- Purpose: keep sleeves and side knocks off the catch of a hand valve that releases a lifted panel.
- It is welded on top of a round steel post, 16 mm in diameter. Datum: the middle of the post's top; x along the valve's lever while it holds the panel, y away from the valve, z up.
- The catch lies at x = -31 to -9, y = -47 to -29, z = 25 to 32. Fingers must still reach it from above.
- Turned to release, the lever comes to rest with its edge at x = -31.5, beside the post.
- A knock of 150 N along y must not bend it for good.
- It is touched by hand all day, in a dusty workshop.
- 60 a year.

A bar around an open window shields the catch from the side and leaves it free from above. I bend it from 6 mm S355 rod, which needs no tooling of its own and has no sharp edge.

On its centre line the loop is 44 mm wide and 40 mm high. Its top reaches 46 mm above the post, 14 mm over the catch. Its outer edge is at x = -25, so the turned lever clears it by 6.5 mm.

A 150 N push at the top puts 75 N x 40 mm = 3 N m into the foot of each leg. Over the rod's 21 mm³ that is 141 N/mm², well below S355's yield.

All four corners have a 9 mm radius. The rod's ends meet in the middle of the bottom side with a 1 mm gap. That gap lies on the post, so the one weld that fixes the loop also closes it.

The model, in FreeCAD:

```python
"""Guard loop. It keeps sleeves and knocks off the vacuum valve's catch; the weld to its post closes it.

z = 0 is the centre line of the bottom side, 3 mm above the post's top.
"""

import math

import FreeCAD as App
import Part
from FreeCAD import Vector

GUARD_W = 44
GUARD_H = 40
GUARD_D = 6
GUARD_BEND = 9
GUARD_GAP = 1

side, end = GUARD_W / 2, GUARD_GAP / 2
x, top = side - GUARD_BEND, GUARD_H - GUARD_BEND  # where the bends start
m = GUARD_BEND * (1 - math.sqrt(0.5))  # from a sharp corner's sides to the middle of its bend

path = Part.Wire([
    Part.LineSegment(Vector(end, 0, 0), Vector(x, 0, 0)).toShape(),
    Part.Arc(Vector(x, 0, 0), Vector(side - m, 0, m), Vector(side, 0, GUARD_BEND)).toShape(),
    Part.LineSegment(Vector(side, 0, GUARD_BEND), Vector(side, 0, top)).toShape(),
    Part.Arc(Vector(side, 0, top), Vector(side - m, 0, GUARD_H - m), Vector(x, 0, GUARD_H)).toShape(),
    Part.LineSegment(Vector(x, 0, GUARD_H), Vector(-x, 0, GUARD_H)).toShape(),
    Part.Arc(Vector(-x, 0, GUARD_H), Vector(-side + m, 0, GUARD_H - m), Vector(-side, 0, top)).toShape(),
    Part.LineSegment(Vector(-side, 0, top), Vector(-side, 0, GUARD_BEND)).toShape(),
    Part.Arc(Vector(-side, 0, GUARD_BEND), Vector(-side + m, 0, m), Vector(-x, 0, 0)).toShape(),
    Part.LineSegment(Vector(-x, 0, 0), Vector(-end, 0, 0)).toShape(),
])
profile = Part.Wire(Part.makeCircle(GUARD_D / 2, Vector(end, 0, 0), Vector(1, 0, 0)))
loop = path.makePipeShell([profile], True, False)

result = loop
Part.show(result)
```
